Design the front half of a toy robot's right arm, upper arm and hand in one, split on a vertical plane. Datum: the shoulder ball's centre on that plane; x outward, z up.

- The ball has a 12.4 mm radius, 12.0 mm beyond x 6.8. Inside, a clamp face lies 2.7 mm ahead of the plane, with a 4.6 mm post 1.05 mm long. A 3 mm tongue fills the middle. The ball's inner back wall is at x -6.3. The arm lifts 0 to 30° about the post, held by friction.
- The rear half has 4.6 mm sockets, 1 mm deep, for 2.2 mm screws: at (18.5, -16.5), starting on the plane, and at (21.5, -37), starting 1.5 mm behind it.
- A hand pad seats at x 27.8, z -44.3 to -28.2; its 3 mm tongue surrounds the lower screw.
- A trim stripe has a 2.34 mm peg at (25.1, -13.3).

This half takes 35 N of outward pull. 200,000 a year.

A hollow, curved limb in large numbers suits injection moulding, and ABS gives a good visible surface and takes screws. Walls are 1.5 mm.

The arm hangs on half a disc that enters the ball. Its web is 1.2 mm thick, between tongue and clamp face, with a 4.8 mm hole for the post. The 35 N pull presses on it with 35 / (4.6 x 1.05) = 7 MPa. Two flats on the disc, 30° apart, meet the ball's back wall and end the lift. The disc's rim shows as a strip round the ball.

Two 4.4 mm bosses carry the screw pilots and end in spigots for the rear half's sockets. The lower boss passes right through the pad's tongue, so closing the arm also locks the pad. The stripe gets a shallow seat 0.45 mm deep and a plain hole. A groove at the wrist separates hand from sleeve, and the fingers are part of the same moulding. Solid, they would be about 4 mm thick against walls of 1.5 mm, so they would sink and keep the mould shut longer. Each therefore has a slot, cored from the split plane and open to the hand's hollow, that leaves walls of about 1.2 mm at the sides and 2 mm at the tip. With 1.5 mm at the sides, the core for the larger slot would be less than 1 mm thick, too slender for a depth of 5.8 mm.

The model, in CadQuery:

```python
"""Right arm front, in its place on the robot: the ball's centre is at (-33.5, 0, 108.5), outward is -x and the front is -y.
It is drawn as the left arm and mirrored at the end."""

import math
import cadquery as cq

WALL = 1.5
DRAFT = 0.7
GROOVE = (0.8, 0.45)
PLAY = 0.2
PEG = 2.4
PILOT = 1.7
BOSS = 4.4
WELL_OUT = 7
SPIGOT = 1
SHOULDER = (33.5, 108.5)  # x, z of the ball
ARM_LIFT = 30  # sideways, set by hand
BALL_R = 12.4
BALL_FLAT = 25.7
# rows of z, low x, high x, height over the seam, exponent
UPPER_ARM = [(z, a, b, h, 2.5) for z, a, b, h in [
    (79.8, 48, 61, 6.5), (81, 45, 63.3, 8.5), (84, 42.6, 64.8, 10), (90, 39.6, 65.9, 11), (97, 37.4, 65.1, 11), (103, 38, 62.6, 10.2),
    (108, 38.8, 58.6, 8.9), (112, 39.2, 53.3, 7), (114.6, 39.7, 47.8, 4.6), (115.7, 40.5, 44.5, 2.5)]]
BLADE = 5.4
SHOULDER_POST = 4.6
HAND = [(z, a, b, h, 3) for z, a, b, h in [
    (60.5, 54, 61.3, 6), (62, 51.5, 63, 9), (64.5, 47.5, 64.5, 11), (69, 44.8, 65.6, 12), (75, 45.3, 65.2, 11), (80, 47.2, 62.6, 7.8), (84.5, 48.5, 61, 6.5)]]
FINGERS = [[(z, a, b, h, 2.6) for z, a, b, h in rows] for rows in [
    [(54.6, 51.6, 53.4, 3), (55.6, 50.8, 55, 5), (58, 52.4, 58, 6.6), (60, 54.6, 60, 7.2), (63.5, 57, 61, 7)],
    [(60.2, 44.2, 45.4, 1), (61.2, 44, 46.8, 2.2), (64, 44.4, 49, 4), (68.5, 46, 50, 5)]]]
FINGER_CORES = [[(z, a, b, h, 2.6) for z, a, b, h in rows] for rows in [  # slots that run up into the hand's hollow
    [(56.8, 53, 54.5, 4.4), (58.4, 54.7, 56.6, 5.4), (60.2, 56.3, 58.6, 5.8), (63, 58, 59.6, 4.8)],
    [(62.6, 45.4, 46.4, 1.7), (64.6, 45.8, 47.9, 2.9), (67.5, 47.3, 48.6, 3.2)]]]
STRIPE = [(60.3, 101, 1), (63.4, 94.4, 1), (56, 90.8, 12), (46.2, 90.2, 0.8), (46.2, 92.6, 0.8), (54.5, 95.3, 14)]
STRIPE_PEG, STRIPE_SEAT = (58.6, 95.2), -0.45
WRIST_LINE = [(38, 85), (68, 85)]
PAD_X = 61.3
PAD_Z = (64.3, 80.2)
ELBOW_SCREW, HAND_SCREW, TONGUE = (52, 92), (55, 71.5), 3


def outline(corners, y, grow=0):
    """The wire across the y axis, through rounded corners and grown outward."""
    points = [cq.Vector(x, z) for x, z, _ in corners]
    sense = math.copysign(1, sum(p.cross(q).z for p, q in zip(points, points[1:] + points[:1])))
    arcs = []
    for k, (point, corner) in enumerate(zip(points, corners)):
        come, go = (point - points[k - 1]).normalized(), (points[(k + 1) % len(points)] - point).normalized()
        half = math.atan2(come.cross(go).z, come.dot(go)) / 2
        tip = point + cq.Vector(come.y + go.y, -come.x - go.x).normalized() * (sense * grow / math.cos(half))
        r = corner[2] + grow * math.copysign(1, half * sense)
        reach, crest = r * math.tan(abs(half)), (go - come).normalized() * (r / math.cos(half) - r)
        arcs.append((tip - come * reach, tip + crest, tip + go * reach))
    wire = cq.Workplane("XZ", origin=(0, y, 0)).moveTo(arcs[-1][2].x, arcs[-1][2].y)
    for start, middle, end in arcs:
        wire = wire.lineTo(start.x, start.y).threePointArc((middle.x, middle.y), (end.x, end.y))
    return wire.close()


def flared(x0, x1, z0, z1, depth):
    """A block from the seam to the front, widening by the draft."""
    flare = depth * math.tan(math.radians(DRAFT))
    return cq.Solid.makeWedge(
        x1 - x0 + 2 * flare, depth, z1 - z0 + 2 * flare,
        flare, flare, x1 - x0 + flare, z1 - z0 + flare,
        cq.Vector(x0 - flare, -depth, z0 - flare))


def peg(at, y0, y1, d, draft=DRAFT):
    """A round peg or core from y0 to y1, narrowing by the draft."""
    base, length = cq.Plane((at[0], y0, at[1]), (0.8, 0, 0.6), (0, y1 - y0, 0)), abs(y1 - y0)
    if draft:
        solid = cq.Solid.makeCone(d / 2, d / 2 - length * math.tan(math.radians(draft)), length)
    else:
        solid = cq.Solid.makeCylinder(d / 2, length)
    return solid.moved(cq.Location(base))


def running(steps):
    """The running total of the steps, from 0."""
    run = [0]
    for step in steps:
        run.append(run[-1] + step)
    return run


def along(rows, count):
    """Rows at even steps, on curves that pass through the given ones and never overshoot them."""
    steps = [math.hypot(b[0] - a[0], max(abs(v - u) for u, v in zip(a[1:4], b[1:4]))) for a, b in zip(rows, rows[1:])]
    rates = [[(v - u) / h for u, v in zip(a, b)] for a, b, h in zip(rows, rows[1:], steps)]
    slopes = [rates[0], *([2 * p * q / (p + q) if p * q > 0 else 0 for p, q in zip(a, b)] for a, b in zip(rates, rates[1:])), rates[-1]]
    run, out = running(steps), []
    for s in (run[-1] * i / (count - 1) for i in range(count)):
        k = min(sum(r <= s for r in run), len(steps)) - 1
        t, h = (s - run[k]) / steps[k], steps[k]
        out.append([(1 + 2 * t) * (1 - t) ** 2 * a + t * (1 - t) ** 2 * h * p + t * t * (3 - 2 * t) * b + t * t * (t - 1) * h * q
                    for a, b, p, q in zip(rows[k], rows[k + 1], slopes[k], slopes[k + 1])])
    return out


def section(row, lean, tilt):
    """Half a superellipse in front of the seam, leaning in for draft."""
    z, a0, a1, high, n = row
    half, fine = (a1 - a0) / 2, []
    for k in range(201):
        across = math.cos(k * math.pi / 200)
        rise = high * math.sin(k * math.pi / 200) ** (2 / n) if k % 200 else 0
        fine.append(cq.Vector(a0 + half + (half - lean * rise) * math.copysign(abs(across) ** (2 / n), across), -rise, z + tilt * rise))
    run = running((b - a).Length for a, b in zip(fine, fine[1:]))
    points = [fine[0]]
    for s in (run[-1] * k / 12 for k in range(1, 12)):
        i = sum(r <= s for r in run) - 1
        points.append(fine[i] + (fine[i + 1] - fine[i]) * ((s - run[i]) / (run[i + 1] - run[i])))
    points.append(fine[-1])
    ways = [cq.Vector(-lean, -way, way * tilt).normalized() * (run[-1] / 12) for way in (1, -1)]
    return cq.Edge.makeSpline(points, tangents=ways, parameters=list(range(13)), scale=False)


def skin(rows, grow=0):
    """The solid in front of the seam, lofted up through the rows and grown or shrunk all round."""
    fine, laid = along(rows, 900), along(rows, 2 * len(rows) - 1)
    low, high = rows[0][0], rows[-1][0]
    for row in laid if grow else []:
        row[0] += grow * (2 * (row[0] - low) / (high - low) - 1)
        near = [(f, math.copysign(math.sqrt(max(grow ** 2 - (f[0] - row[0]) ** 2, 0)), grow)) for f in fine if abs(f[0] - row[0]) <= abs(grow) + 1e-6]
        for i, out in ((1, -1), (2, 1), (3, 1)):
            row[i] = out * (max if grow > 0 else min)(out * f[i] + reach for f, reach in near)
    slope, curves = math.tan(math.radians(DRAFT + 0.3)), []
    for k, row in enumerate(laid):
        a, b = laid[max(k - 1, 0)], laid[min(k + 1, len(laid) - 1)]
        steep = min(math.hypot(1, max(abs(b[1] - a[1]), abs(b[2] - a[2])) / (b[0] - a[0])), 4)
        curves.append(section(row, slope * steep, slope * 0.7 * (1 - 2 * (row[0] - laid[0][0]) / (laid[-1][0] - laid[0][0]))))
    loft = cq.Solid.makeLoft([cq.Wire.assembleEdges([c]) for c in curves])
    cover = cq.Workplane(obj=loft).faces("%BSPLINE").val()
    rims = sorted(cover.Edges(), key=lambda e: abs(e.positionAt(0.5).y))
    chords = [cq.Edge.makeLine(e.startPoint(), e.endPoint()) for e in rims[2:]]
    loops = [[*rims[:2], *chords], *([e, c] for e, c in zip(rims[2:], chords))]
    flats = [cq.Face.makeFromWires(cq.Wire.assembleEdges(loop)) for loop in loops]
    return cq.Solid.makeSolid(cq.Shell.makeShell([cover, *flats])).fix()


def scored(line, floor):
    """A straight groove between two points, down to the solid that is its floor."""
    (x0, z), (x1, _) = line
    aside = GROOVE[0] / 3
    return cq.Workplane(obj=flared(x0, x1, z - aside, z + aside, 40)).cut(floor)


def boss(at, reach):
    """The screw boss of the shell, from the joint into the wall."""
    return peg(at, 0, -reach, BOSS, -DRAFT)


def pilot(at, depth, joint=0):
    return peg(at, joint + SPIGOT, joint - depth, PILOT + 0.08)


def well(at, reach, joint=0):
    """The thick foot of the lower screw boss, on which the pad's tongue lies."""
    return peg(at, joint, -reach, WELL_OUT, -DRAFT)


def inlay_seat(rows, zone, depth):
    return outline(zone, -1, 0.1).extrude(39).cut(skin(rows, depth))


def arm_body(grow=0):
    """Upper arm and hand, hollowed round the ball."""
    arm = cq.Workplane(obj=skin(UPPER_ARM, grow))
    if not grow:
        arm = arm.cut(scored(WRIST_LINE, skin(UPPER_ARM, -GROOVE[1])))
    return arm.cut(peg(SHOULDER, 0, -15, 2 * (BALL_R - 0.1 - grow), -DRAFT)).union(skin(HAND, grow))


def blade():
    """The arm's disc in the ball. Its two flats meet the ball's back wall at the ends of the lift."""
    x, z = SHOULDER
    back = cq.Solid.makeBox(BALL_FLAT + WALL - 10, 10, 40, cq.Vector(10, -5, 90))
    return (
        cq.Workplane(obj=peg(SHOULDER, 0, -BLADE / 2, 2 * BALL_R + 0.5, 2))
        .cut(back)
        .cut(back.rotate(cq.Vector(x, 0, z), cq.Vector(x, 1, z), ARM_LIFT))
        .cut(peg(SHOULDER, 0, -TONGUE / 2, 2 * (BALL_R - 1), 0))
        .cut(peg(SHOULDER, -5, 5, SHOULDER_POST + PLAY, 0))
    )


def pad_seat():
    return flared(PAD_X, 75, PAD_Z[0] - 0.15, PAD_Z[1] + 0.15, 15)


ARM_SCREWS = [(ELBOW_SCREW, 0), (HAND_SCREW, TONGUE / 2)]  # place, joint


def make_left_arm_front():
    shell = arm_body().union(blade())
    for finger in FINGERS:
        shell = shell.union(skin(finger))
    hollow = arm_body(-WALL).cut(boss(ELBOW_SCREW, 15)).cut(well(HAND_SCREW, 15, -TONGUE / 2))
    shell = shell.cut(hollow)
    for core in FINGER_CORES:
        shell = shell.cut(skin(core))
    for at, joint in ARM_SCREWS:
        shell = shell.union(peg(at, -joint, joint + SPIGOT, BOSS, DRAFT * bool(joint)))
    shell = shell.cut(pad_seat()).cut(inlay_seat(UPPER_ARM, STRIPE, STRIPE_SEAT))
    shell = shell.cut(peg(STRIPE_PEG, -3, -15, PEG, 0))
    for at, joint in ARM_SCREWS:
        shell = shell.cut(pilot(at, 8.5 + joint, joint))
    return shell


part = make_left_arm_front()

result = part.mirror("YZ")
```
